This is the belly half of a flooded underwater camera vehicle's skin. Datum: centreline, y toward the nose, z up from the joint with the upper half.
- Outline, nose barrel and pods included: y −209 to 221; half width 197 at y −43, 158 at y 118; 91 mm deep.
- M4 screws to the upper half: (±24, −189), (±62, −178), (±46, 96), through a 2 mm frame at z 0; (±100, 14) meeting at z 30, (±128, 120) at z 12. 2.2 mm screws: (±188.5, −10), (±190.5, −51).
- Upright propeller nozzle, 62 mm bore, at (0, −6), ending at z −4. Its motor's 6 mm lead comes in from ahead at x 0, z −16.6. Guard it against a 12 mm ball.
- Housing, 110 mm diameter, across at y −98.
- Leave 0.5 mm round the nose barrel (radius 49 in the middle, 42 at its ends, x ±85; axis y 170), corner pods (side seam y, z: 8, 0; 52, −64; 180, −40) and rear ducts (inner side x ±107.5, underside z −43.5 at y −120).
- Ballast plates 32 × 65 × 3 mm, M4 at 44 mm: on each side up to three at (±100, 68) and two at (±132, −13).
- 2,000 a year.

The skin floods, so it carries no water pressure, only handling. A 2.5 mm wall of PC-ABS does, and 2,000 a year pay for a mould. Every feature draws along z, so the mould needs two halves and no slides.

The M4 screws stand in wells of 7.8 mm bore, which pass a 7 mm head. Each well ends in a 7 mm pilot that enters the boss opposite and keeps the joint even. At (±100, 14) and (±128, 120) the towers rise above the joint to meet their bosses.

The thruster's well flares outward and has five bars at 10.5 mm pitch. They are 2.2 mm thick at the outside, so gaps stay near 8 mm. Two ribs at x ±64 are cut to the housing with 0.5 mm to spare.

The ballast sits in pockets of 34 × 67 mm, open from below, with bosses for M4 inserts. Twelve slots of 25 × 7 mm drain the belly.

The part in build123d (millimetres):

```python
"""Lower fairing."""

import math
from collections import namedtuple
from functools import cache
from build123d import *

WALL = 2.5
SEAM = 0.5  # gap between neighbouring mouldings, which pilots, pegs and ribs keep even
DRAFT = math.tan(math.radians(1))
PIN_DRAFT = math.tan(math.radians(0.6))
polar = lambda r, angle: (r * math.cos(math.radians(angle)), r * math.sin(math.radians(angle)))
HULL = [
    (-208.6, -4, 26, -4, 52, -5, 60, -6),
    (-208, 6, 26, 6, 52, 5, 61, -1),
    (-206, 27, 28, 27, 61, 26, 73, 11),
    (-190, 46, 34, 46, 73, 46, 83, 22),
    (-160, 64, 40, 64, 94, 63, 103, 32),
    (-122, 79, 42, 79, 124, 76, 148, 38),
    (-83, 88, 42, 88, 145, 78, 190, 43),
    (-44, 89, 44, 92, 146, 77, 199, 42),
    (-4, 81, 58, 92, 141, 77, 197, 40),
    (34, 71, 66, 91, 132, 80, 169, 41),
    (76, 52, 71, 88, 128, 80, 161, 41),
    (118, 24, 74, 81, 128, 75, 158, 39),
    (160, -7, 76, 69, 130, 65, 155, 34),
    (195, -7, 78, 51, 130, 49, 150, 25),
    (216, -7, 81, 32, 126, 30, 146, 13),
    (220, -7, 86, 6, 125, 5, 138, -1),
    (220.6, -7, 88, -4, 123, -5, 136, -6),
]
POD_EDGE = [(8, 0), (10, 28), (23, 55), (52, 64), (90, 62), (135, 53), (180, 40), (230, 36)]  # y, z of the seam round a corner pod
POD_INNER_X, POD_NOSE_X, POD_NOSE_Y = 105, 60, 180
BELLY_DRAIN_AT, BELLY_DRAINS, BELLY_DRAIN_PITCH, BELLY_DRAIN = (94, -46), (3, 2), (12, 30), (25, 7)
BARREL_Y, BARREL_R, BARREL_END_R, BARREL_HALF = 170, 49, 42, 85
WELL_Y = -6
LOWER_WELL = [(30, 38), (31.5, 62), (39, 93)]
RIM_BLEND = 9  # round the well
WELL_BARS, WELL_BAR_PITCH = 5, 10.5
DRAINS = [((78, 40), (76, 30), (73, 19)), ((66, -25), (63, -37), (55, -47))]  # curved slots on each shoulder
DRAIN_WIDTH = 3.5
GILL_Y, GILL_WIDTH, GILL_HALF = -183, 5, 18
BALLAST_X = 100
BALLAST_Y = 68
BALLAST_FLOOR = 68
BALLAST = (32, 65, 3)
BALLAST_PITCH = 44
TRIM_X, TRIM_Y, TRIM_FLOOR = 132, -13, 60
CRADLE_X = 64
POSTS = [(24, -189, None, 41), (62, -178, None, 48), (46, 96, None, 36), (100, 14, 30, 84), (128, 120, 12, 65)]
BOSS_D, INSERT_CORE, INSERT_HOLE, INSERT_SEAT, TOWER_BORE, TOWER_WALL = 10.5, 5.3, 5.5, 8.5, 7.8, 2.1
PILOT_D = 7
PILOT_LENGTH = 1.5
NACELLE_SCREWS = [(188.5, -10), (190.5, -51)]  # two screw wells under each nacelle
NACELLE_BOSS, NACELLE_WELL, NACELLE_PILOT, NACELLE_FLOOR = 7.2, 4.8, 4.6, 1.5
THRUSTER_Y = -24
NOZZLE_FRONT = -8
NOZZLE_BACK = 32
FLANGE_T = 3
LEAD_WAY = 6.6
DUCT_Y = THRUSTER_Y - NOZZLE_BACK
DUCT = ((DUCT_Y, 121, 181, 30, 30, 2), (-70, 119.5, 183, 33, 31.5, 2), (-90, 116, 189, 44, 36, 2.5), (-120, 110, 200, 54, 41, 3.6), (-180, 98, 220, 61, 45, 4.5))
MAIN_Y = -98
MAIN_D = 110
FRAME_T = 2
FRAME_TOP = FRAME_T / 2
CLEARANCE = {3: 3.4, 4: 4.5, 6: 6.6}
TOWER_WAY = 15
sides = lambda rows: [(s * x, *rest) for x, *rest in rows for s in (1, -1)]


def faired(poles, t):
    """The point at t of the cubic B-spline with these poles."""
    last = len(poles) - 3
    k = min(int(t), last - 1)
    knots, d = [min(max(k + i - 3, 0), last) for i in range(7)], list(poles[k:k + 4])
    for r in (1, 2, 3):
        for j in range(3, r - 1, -1):
            a = (t - knots[j]) / (knots[j + 4 - r] - knots[j])
            d[j] = tuple(p + a * (q - p) for p, q in zip(d[j - 1], d[j]))
    return d[3]


@cache
def stringer(v):
    """The poles of the hull's line from tail to nose, at v across it."""
    poles = []
    for y, deck, valley, crest, flank_x, flank_z, beam, side in HULL:
        half = [(0.55 * valley, deck), (valley - 6, deck), (valley + 1, crest), (valley + 18, crest), (flank_x, flank_z),
                (beam - 0.06 * (side + 8), side), (beam, min(0, side - 3)), (beam + 0.5, -10)]
        poles.append(faired([(-x, y, z) for x, z in half[::-1]] + [(0, y, deck)] + [(x, y, z) for x, z in half], v))
    return poles


def on_hull(u, v, depth):
    at = lambda du, dv: Vector(faired(stringer(max(v + dv, 0)), max(u + du, 0)))
    normal = (at(0, 0.001) - at(0, -0.001)).cross(at(0.001, 0) - at(-0.001, 0)).normalized()
    return at(0, 0) - normal * depth


@cache
def hull(depth=0.0, floor=0.0):
    """The solid above z = floor that lies depth under the skin."""
    steps = [k / 3 for k in range(3 * (len(HULL) - 3) + 1)]
    sections = [Wire([Edge.make_spline([on_hull(u, v, depth) for v in steps], parameters=steps)]) for u in steps]
    block = Solid.make_box(600, 600, 150, Plane((-300, -300, floor)))
    return min(block.split(Shell.make_loft(sections).face(), Keep.ALL), key=lambda s: s.volume)


def turned(*profile):
    """A solid about z from the corners (r, z) of its half section."""
    with BuildPart() as p:
        with BuildSketch(Plane.XZ):
            Polygon(*profile, align=None)
        revolve(axis=Axis.Z)
    return p.part


def peg(d, z0, z1, draft=DRAFT):
    """A round post that is d across at z0 and widens toward z1."""
    return turned((0, z0), (d / 2, z0), (d / 2 + draft * abs(z1 - z0), z1), (0, z1))


def blade_of_steel(outline, z0, z1, draft=DRAFT):
    """A slot-shaped plug along the points of outline, (centre, end, width) if straight or (a, b, c, width) if curved, widening from z0 to z1."""
    *points, width = outline
    with BuildPart() as p:
        for z in (z0, z1):
            w = width + 2 * draft * abs(z - z0)
            with BuildSketch(Plane.XY.offset(z)):
                if len(points) == 3:
                    SlotArc(Edge.make_three_point_arc(*points), w)
                else:
                    SlotCenterPoint(*points, w)
        loft(ruled=True)
    return p.part


def web(length, thick, z0, z1, draft=PIN_DRAFT):
    """A rib along x that is thick at z0 and widens toward z1."""
    more = 2 * draft * abs(z1 - z0)
    with BuildPart() as p:
        with BuildSketch(Plane((0, 0, z1), (1, 0, 0), (0, 0, z0 - z1))):
            Rectangle(length + more, thick + more)
        extrude(amount=abs(z1 - z0), taper=math.degrees(math.atan(draft)))
    return p.part


@cache
def funnel(grow=0.0, rows=DUCT):
    """The bore of the starboard rear duct, grown by a wall."""
    sections = []
    for y, x0, x1, top, bottom, n in rows:
        points = []
        for c, s in (polar(1, 12 * i) for i in range(30)):
            reach = (abs(c) ** n + abs(s) ** n) ** (-1 / n)
            points.append(((x0 + x1) / 2 + ((x1 - x0) / 2 + grow) * reach * c, y, ((top if s > 0 else bottom) + grow) * reach * s))
        points = points[1:] + points[:1]
        sections.append(Wire([Edge.make_spline(points, periodic=True, parameters=list(range(31)))]))
    return Solid.make_loft(sections)


@cache
def barrel(grow=0.0, longer=0.0):
    half = BARREL_HALF + longer
    end_r = BARREL_R - (BARREL_R - BARREL_END_R) * (half / BARREL_HALF) ** 2
    with BuildPart() as p:
        with BuildSketch(Plane.XY.shift_origin((0, BARREL_Y, 0))):
            with BuildLine():
                ThreePointArc((-half, end_r + grow), (0, BARREL_R + grow), (half, end_r + grow))
                Polyline((half, end_r + grow), (half, 0), (-half, 0), (-half, end_r + grow))
            make_face()
        revolve(axis=Axis((0, BARREL_Y, 0), (1, 0, 0)))
    return p.part.rotate(Axis((0, BARREL_Y, 0), (1, 0, 0)), -90)


@cache
def pod_zone(grow=0.0):
    """The room that the starboard pod takes out of the fairings."""
    edge = [(y - grow * (z < 60 and y < 50), z + grow * (z > 30)) for y, z in POD_EDGE]
    edge = [(y, -z) for y, z in edge[:0:-1]] + edge
    with BuildPart() as p:
        with BuildSketch(Plane.YZ.offset(POD_NOSE_X)):
            with BuildLine():
                Spline(edge)
                Line(edge[-1], edge[0])
            make_face()
        extrude(amount=160)
        with Locations((POD_INNER_X, POD_NOSE_Y, 0)):
            Box(100, 200, 200, align=(Align.MAX, Align.MAX, Align.CENTER), mode=Mode.SUBTRACT)
    return p.part


def well(flare, grow, end):
    """The flare of the vertical thruster's well from z = end outward, grown by a wall."""
    (r0, z0), (r1, z1), (r2, z2) = flare
    with BuildPart() as p:
        with BuildSketch(Plane.XZ):
            with BuildLine():
                arc = ThreePointArc((r0 + grow + 0.2, z0 + 6), (r1 + grow, z1), (r2 + grow, z2))
                Polyline(arc @ 1, (r2 + grow + 2, z2 + 6), (0, z2 + 6), (0, end), (r0 + grow * 0.94, end), arc @ 0)
            make_face()
        revolve(axis=Axis.Z)
    return Pos(0, WELL_Y) * p.part


def well_mouth(flare):
    """The flare less its guard bars."""
    guard = flare[0][1]
    bars = [Pos(WELL_BAR_PITCH * (k - (WELL_BARS - 1) / 2), WELL_Y) * Rot(0, 0, 90) * web(80, 2.2, guard + 5, guard - 1, 2 * DRAFT) for k in range(WELL_BARS)]
    return well(flare, 0, guard) - bars


def well_throat(flare, end):
    r, guard = flare[0]
    return Pos(0, WELL_Y) * peg(2 * r, guard, end - 1)


def pilot(d, root):
    """Stands out of a boss from z = root to PILOT_LENGTH under z = 0, and ends in a lead-in."""
    return turned((0, root), (d / 2, root), (d / 2 - 0.05, 0.5 - PILOT_LENGTH), (d / 2 - 0.45, -PILOT_LENGTH), (0, -PILOT_LENGTH))


def tower_pilots(posts):
    return [Pos(x, y, -(meet or FRAME_TOP)) * pilot(PILOT_D, FRAME_T + 0.2) for x, y, meet, high in sides(posts)]


def tower_bores(posts, grow=0.0):
    """Screw wells in a lower half, which is drawn belly up."""
    spots = [(x, y, FRAME_TOP if meet is None else -meet, high) for x, y, meet, high in sides(posts)]
    return [Pos(x, y) * peg(TOWER_BORE + 2 * grow, z + WALL - grow * WALL / TOWER_WALL, high + 18, PIN_DRAFT) for x, y, z, high in spots]


def tower_holes(posts):
    return [Pos(x, y, FRAME_TOP if meet is None else -meet) * peg(CLEARANCE[4], -FRAME_T - PILOT_LENGTH - 1, WALL + 1, PIN_DRAFT) for x, y, meet, high in sides(posts)]


NACELLE_SPOTS = [Pos(x, y) for x, y in sides(NACELLE_SCREWS)]


def nacelle_bosses():
    """They stand on the middle plane and run out into the skin."""
    return [at * blade_of_steel(((math.copysign(4, at.position.X), 0), (0, 0), NACELLE_BOSS), 0, 42, PIN_DRAFT) for at in NACELLE_SPOTS]


def gills():
    with BuildPart() as p:
        with BuildSketch(Plane.YZ):
            with Locations((GILL_Y, 0)):
                Trapezoid(GILL_WIDTH + 1.2, 2 * GILL_HALF, 89)
            fillet(vertices().group_by(Axis.Y)[-1], 2)
        extrude(amount=110, both=True)
        Box(150, 500, 100, mode=Mode.SUBTRACT)
    return p.part


def fairing_openings(lower):
    """What the pods, the barrel, the rear ducts and the gills take out of a fairing."""
    duct = funnel(WALL + SEAM)
    towers = [Pos(x, y) * peg(TOWER_WAY, -40, 90, 0) for x, y, meet, high in POSTS if meet]
    cuts = [pod_zone(SEAM) - towers, duct.mirror(Plane.XY) if lower else duct]
    return cuts + [c.mirror(Plane.YZ) for c in cuts] + [barrel(SEAM, SEAM), gills()]


def shoulder_drains(lines):
    return [blade_of_steel((*[(s * x, y) for x, y in line], DRAIN_WIDTH), 80, 96) for line in lines for s in (1, -1)]


def lengthwise_slot(x, y, length, width, z0):
    return blade_of_steel(((x, y), (x, y + (length - width) / 2), width), z0, 96)


def belly_drains():
    spots = [tuple(Vector(BELLY_DRAIN_AT) + at.position)[:2] for at in GridLocations(*BELLY_DRAIN_PITCH, *BELLY_DRAINS).local_locations]
    return [lengthwise_slot(x, y, *BELLY_DRAIN, 70) for x, y in sides(spots)]


POCKETS = [(BALLAST_X, BALLAST_Y, BALLAST_FLOOR), (TRIM_X, TRIM_Y, TRIM_FLOOR)]
BALLAST_SCREWS = sides([(x, y + s * BALLAST_PITCH / 2, floor) for x, y, floor in POCKETS for s in (1, -1)])


def ballast_pockets(grow=0.0):
    with BuildPart() as p:
        with BuildSketch(Plane.XY.offset(-grow)):
            RectangleRounded(BALLAST[0] + 2 + 2 * grow, BALLAST[1] + 2 + 2 * grow, 7 + grow)
        extrude(amount=34, taper=-1.5)
    return [Pos(x, y, floor) * p.part for x, y, floor in sides(POCKETS)]


LOWER_WELL_END = -(FRAME_TOP + FLANGE_T + NOZZLE_FRONT) + SEAM
ShellPlan = namedtuple("ShellPlan", "outside room lumps dents openings seats", defaults=[()])


def blended(body, hollows, radius):
    """A half of the hull with hollows sunk into it, their rims rounded."""
    with BuildPart() as p:
        add(body)
        add(hollows, mode=Mode.SUBTRACT)
        skin = faces().sort_by(SortBy.AREA)[-1]
        fillet([edge for rim in skin.inner_wires() for edge in rim.edges()], radius)
    return p.part


def lower_fairing_plan():
    """Drawn belly up: here z runs down from the joint with the upper half."""
    cradles = [Pos(s * CRADLE_X, MAIN_Y) * Rot(0, 0, 90) * web(56, 1.5, 49, 95) - Pos(0, MAIN_Y) * Rot(0, 90, 0) * peg(MAIN_D + 2 * SEAM, -90, 90, 0) for s in (1, -1)]
    tower_feet = [Pos(x, y) * peg(TOWER_BORE + 2 * TOWER_WALL, -meet, 1, PIN_DRAFT) for x, y, meet, high in sides(POSTS) if meet]
    spots = [Pos(x, y, floor) for x, y, floor in BALLAST_SCREWS]
    lead_notch = Pos(0, WELL_Y + 32) * Rot(0, 0, 90) * web(12, LEAD_WAY + 1, 21, 0, 3 * DRAFT)
    pilots = tower_pilots(POSTS) + [at * pilot(NACELLE_PILOT, 1) for at in NACELLE_SPOTS]
    nacelle_wells = [at * (peg(NACELLE_WELL, NACELLE_FLOOR, 44, PIN_DRAFT) + peg(2.4, -PILOT_LENGTH - 1, NACELLE_FLOOR + 1, PIN_DRAFT)) for at in NACELLE_SPOTS]
    return ShellPlan(
        outside=[blended(hull(), [well_mouth(LOWER_WELL)], RIM_BLEND), *tower_feet, *pilots],
        room=blended(hull(WALL, -1), [well(LOWER_WELL, WALL, LOWER_WELL_END)], RIM_BLEND - WALL),
        lumps=[*ballast_pockets(WALL), *tower_bores(POSTS, TOWER_WALL), *nacelle_bosses(), *pilots, *cradles,
               *[at * peg(BOSS_D, -20, -1, PIN_DRAFT) for at in spots]],
        dents=[*ballast_pockets(), *belly_drains(), *tower_bores(POSTS), *tower_holes(POSTS), *nacelle_wells, *shoulder_drains(DRAINS[1:]),
               *[at * peg(INSERT_CORE, 1, -18, -PIN_DRAFT * 0.9) for at in spots]],
        openings=[*fairing_openings(True), well_throat(LOWER_WELL, LOWER_WELL_END), lead_notch],
        seats=[at * Rot(0, 180, 0) for at in spots])


plan = lower_fairing_plan()

room = plan.room - plan.lumps
with BuildPart() as p:
    add(plan.outside)
    add(room, mode=Mode.SUBTRACT)
    add(plan.openings, mode=Mode.SUBTRACT)
    add(plan.dents, mode=Mode.SUBTRACT)
    if plan.seats:
        add([at * peg(INSERT_HOLE, -1, INSERT_SEAT, 0) for at in plan.seats], mode=Mode.SUBTRACT)

result = p.part
```
